- Turning end cover of a powered wheel, on the side where the fixed axle comes out. Positions run outward from mid-tread.
- Rim: 136 mm outside, 112 mm bore, face at 28, bore free from 23 outward. Six M4 threads on a 120 mm circle, for M4 x 10 screws with 7 mm heads; at least 6 mm of thread needed.
- O-ring of 1.5 mm cord toward the rim.
- Bearing 25 x 47 x 12 from 26.5 to 38.5. Its outer ring turns with the cover and is pushed outward by 60 N.
- Lip seal 37 mm outside, 5 mm wide, on the 25 mm shaft; the shaft's seat ends at 44.6. The seal is fitted last.
- A fixed washer starts at 47.
- Inside, a fixed board and wires reach 35 between 28 and 51 mm radius. Nearer the axle the wires stay below 27.
- Bearing load: 0.8 kN, 2.9 kN in a side skid.
- IP54. 5,000 a year.

A ribbed shell with two precise bores suits die casting: A380, with 0.5 mm of stock where it is turned afterwards.

- The shell is about 3.5 mm thick: a flat at 44, an R20 blend and a 35 degree cone down to the rim. Six ribs run from the bearing hub toward the screws and stay above 36, clear of the fixed wiring.
- The bearing seat is 46.965 mm. The outer ring turns under the load and would creep in a loose bore. Aluminium grows more than the steel ring, and by about 85 C the grip is gone, so the bearing is pressed in with retaining compound. A shoulder at 38.5 takes the wave washer's push.
- Beyond it a 37 mm bore opens outward, so the seal can go in last. A boss 42 mm across and 2 mm high gives it depth and ends at 46, 1 mm short of the fixed washer.
- The spigot is 111.96 mm and carries the O-ring in a groove 2 mm wide, which squeezes the cord by 0.35 mm.
- The screws sit in recesses on 3 mm of metal, which leaves 7 mm of thread.

CAD program (CadQuery, mm):

```python
"""Shaft cover."""

import math
import cadquery as cq

WIDTH = 56
FACE_Z = WIDTH / 2
RIM_D = 136
RIM_BORE = 112
LEAD_IN, EDGE_BREAK = 0.5, 0.3
SCREWS, SCREW_CIRCLE = 6, 120
SCREW_HOLE = 4.5
RECESS_D, SCREW_SEAT_Z = 7.6, 31
DOME_Z, DOME_CORNER_R, DOME_BLEND_R, DOME_ANGLE, COVER_EDGE_R = 44, 48, 20, 35, 1
SEAL_BOSS_D, SEAL_BOSS_Z, SHAFT_HOLE_D = 42, 46, 34
WALL, STOCK, DRAFT = 3.5, 0.5, 2.5  # wall, turning stock, draft of the cores
SPIGOT_Z, SPIGOT_WALL, SPIGOT_PLAY = 23.5, 3, 0.04
GROOVE_Z = 25
GROOVE_W = 2
GROOVE_DEPTH = 1.15
RIB_T, RIB_Z, RIB_NOSE_R, RIB_ROOT_R = 2.5, 36, 0.7, 0.8
SCREW_BOSS_D, POCKET_R = 12, 63
HUB_WALL = 3.5
MAIN_HUB_Z = 27.5
MAIN_BEARING, MAIN_BEARING_Z = (25, 47, 12, 32), 26.5  # 6005-2RS C3: it floats on the shaft, against a wave washer
MAIN_GRIP = 0.035
MAIN_HOUSING_D = MAIN_BEARING[1] - MAIN_GRIP
SEAL_OD = 37
SEAL_Z = 39.5
MAIN_FLOOR_Z = MAIN_BEARING_Z + MAIN_BEARING[2]


def slope(degrees):
    return math.tan(math.radians(degrees))


def outline(points):
    """A closed sketch through points; a third number is the radius of that corner."""
    corners = [point[:2] for point in points]
    sketch = cq.Sketch().polygon([*corners, corners[0]])
    for x, y, radius in (point for point in points if len(point) > 2):
        sketch.vertices(cq.selectors.NearestToPointSelector((x, y, 0))).fillet(radius).reset()
    return cq.Workplane("XZ").placeSketch(sketch)


def dome_z(r, offset=0):
    """Height of the dome's cone at radius r, or of a cone that lies offset outside it."""
    return DOME_Z - (r - DOME_CORNER_R) * slope(DOME_ANGLE) + offset / math.cos(math.radians(DOME_ANGLE))


def dome_corner(offset=0):
    return DOME_CORNER_R + offset * slope(DOME_ANGLE / 2), DOME_Z + offset, DOME_BLEND_R + offset


def dome(offset=0):
    """The outside from the seal's boss to the edge; offset adds turning stock."""
    edge, top, rise = RIM_D / 2 + offset, SEAL_BOSS_D / 2 + offset, SEAL_BOSS_Z - DOME_Z
    return [
        (top, SEAL_BOSS_Z + offset, 1),
        (top + rise, DOME_Z + offset, 1),
        dome_corner(offset),
        (edge, dome_z(edge, offset), COVER_EDGE_R),
    ]


def cover_skin():
    """All that the die's cavity forms: the dome with its stock, the outer seat and six screw recesses."""
    r = SEAL_OD / 2 - 0.4
    seat = [
        (0, SEAL_Z + STOCK),
        (r - slope(DRAFT) * (SEAL_BOSS_Z - SEAL_Z), SEAL_Z + STOCK, 0.8),
        (r, SEAL_BOSS_Z + STOCK),
    ]
    recesses = (
        cq.Workplane("XY", origin=(0, 0, SCREW_SEAT_Z))
        .polarArray(SCREW_CIRCLE / 2, 0, 360, SCREWS)
        .circle(RECESS_D / 2)
        .extrude(DOME_Z - SCREW_SEAT_Z, taper=-1)
    )
    return outline([*seat, *dome(STOCK), (RIM_D / 2 + STOCK + 0.15, parting), (0, parting)]).revolve().cut(recesses)


def cored(wall):
    """The hub as the core forms it, from the axis to its mouth, with stock and draft."""
    seat, hole = MAIN_HOUSING_D / 2, SHAFT_HOLE_D / 2
    lean = slope(DRAFT) / 1.5
    return [
        (0, SEAL_Z + STOCK),
        (hole - 0.4 - lean * (SEAL_Z - MAIN_FLOOR_Z + 2 * STOCK), SEAL_Z + STOCK),
        (hole - 0.4, MAIN_FLOOR_Z - STOCK),
        (seat - 0.4 - lean * (MAIN_FLOOR_Z - MAIN_HUB_Z), MAIN_FLOOR_Z - STOCK, 0.8),
        (seat - 0.4, MAIN_HUB_Z - STOCK),
        (seat + wall, MAIN_HUB_Z - STOCK, 1),
    ]


# The cover as cast
parting, roof, lean = FACE_Z - STOCK, DOME_Z - WALL, slope(DRAFT)
spigot_z, spigot_out, spigot_in = SPIGOT_Z - STOCK, RIM_BORE / 2 + STOCK, RIM_BORE / 2 - SPIGOT_WALL
spigot_root = spigot_in - lean * (dome_z(spigot_in, -WALL) - spigot_z)
hub = cored(HUB_WALL)
hub_r, hub_z = hub[-1][:2]
pocket_in = spigot_out + 1.2
foot = RIB_T / 2
head = foot + lean * (DOME_Z - RIB_Z)

rib = (
    cq.Workplane("YZ", origin=(hub_r - 1, 0, 0))
    .polyline([(-foot, RIB_Z), (foot, RIB_Z), (head, DOME_Z), (-head, DOME_Z)])
    .close()
    .extrude(spigot_in - hub_r + 2)
    .edges("|X and <Z")
    .fillet(RIB_NOSE_R)
)

room = outline([
    *hub,
    (hub_r + lean * (roof - hub_z), roof, 1.5),
    (*dome_corner(-WALL)[:2], 12),
    (spigot_root, dome_z(spigot_root, -WALL), 1.5),
    (spigot_in, spigot_z),
    (spigot_in, 0),
    (0, 0),
]).revolve().rotate((0, 0, 0), (0, 0, 1), 180 / SCREWS)
for i in range(SCREWS):  # a rib toward each screw
    room = room.cut(rib.rotate((0, 0, 0), (0, 0, 1), i * 360 / SCREWS))


def is_rib_root(edge):
    """Whether an edge joins a rib to the hub, the roof or the spigot, and is not one along the rib's nose."""
    center = edge.Center()
    r = math.hypot(center.x, center.y)
    pitch = 2 * math.pi / SCREWS
    angle = (math.atan2(center.y, center.x) + pitch / 2) % pitch - pitch / 2
    along_nose = center.z < RIB_Z + 1 and hub_r + 3 < r < spigot_in - 5
    return r > hub_r - 1 and abs(r * math.sin(angle)) < RIB_T and not along_nose


room = room.edges().filter(is_rib_root).fillet(RIB_ROOT_R)

# the flange is cored out between the screw bosses
screw_boss = cq.Solid.makeCone(SCREW_BOSS_D / 2, SCREW_BOSS_D / 2 + 0.5, 10)
screw_bosses = (
    cq.Workplane("XY", origin=(0, 0, parting))
    .polarArray(SCREW_CIRCLE / 2, 0, 360, SCREWS)
    .eachpoint(lambda loc: screw_boss.moved(loc), True)
)
pockets = outline([
    (pocket_in, parting),
    (pocket_in + 0.3, dome_z(pocket_in + 0.3, -WALL), 0.8),
    (POCKET_R, dome_z(POCKET_R, -WALL), 0.8),
    (POCKET_R + 0.15, parting),
]).revolve().cut(screw_bosses)

spigot = outline([
    (0, spigot_z),
    (spigot_out, spigot_z),
    (spigot_out + lean * (parting - spigot_z), parting),
    (0, parting),
]).revolve()
casting = cover_skin().union(spigot).cut(room).cut(pockets)

# The turned outside, with the joint from the spigot's end to the cover's edge
inside = spigot_in - 1
spigot_r = (RIM_BORE - SPIGOT_PLAY) / 2
turned = outline([
    (0, SEAL_BOSS_Z),
    *dome(),
    (RIM_D / 2, FACE_Z),
    (spigot_r, FACE_Z),
    (spigot_r, SPIGOT_Z + EDGE_BREAK),
    (spigot_r - EDGE_BREAK, SPIGOT_Z),
    (inside, SPIGOT_Z),
    (inside, 0),
    (0, 0),
]).revolve()

groove = (
    cq.Workplane("XY", origin=(0, 0, GROOVE_Z))
    .circle(RIM_BORE / 2)
    .circle(RIM_BORE / 2 - GROOVE_DEPTH)
    .extrude(GROOVE_W)
)

# From the hub's mouth: the cut that faces the hub, the bearing's seat, its shoulder and the hole beyond
seat_r = MAIN_HOUSING_D / 2
faced_r = seat_r + LEAD_IN + HUB_WALL + 1
bore = outline([
    (0, MAIN_HUB_Z - 2 * STOCK),
    (faced_r, MAIN_HUB_Z - 2 * STOCK),
    (faced_r, MAIN_HUB_Z),
    (seat_r + LEAD_IN, MAIN_HUB_Z),
    (seat_r, MAIN_HUB_Z + LEAD_IN),
    (seat_r, MAIN_FLOOR_Z),
    (SHAFT_HOLE_D / 2, MAIN_FLOOR_Z),
    (SHAFT_HOLE_D / 2, SEAL_Z),
    (0, SEAL_Z),
]).revolve()

# From the dome inward: the seat of the lip seal
outer_seat = outline([
    (0, SEAL_BOSS_Z),
    (SEAL_OD / 2 + EDGE_BREAK, SEAL_BOSS_Z),
    (SEAL_OD / 2, SEAL_BOSS_Z - 2 * LEAD_IN),
    (SEAL_OD / 2, SEAL_Z),
    (0, SEAL_Z),
]).revolve()

screw_holes = (
    cq.Workplane("XY", origin=(0, 0, FACE_Z))
    .polarArray(SCREW_CIRCLE / 2, 0, 360, SCREWS)
    .circle(SCREW_HOLE / 2)
    .extrude(SCREW_SEAT_Z - FACE_Z)
)

result = casting.intersect(turned).cut(groove).cut(bore).cut(outer_seat).cut(screw_holes)
```
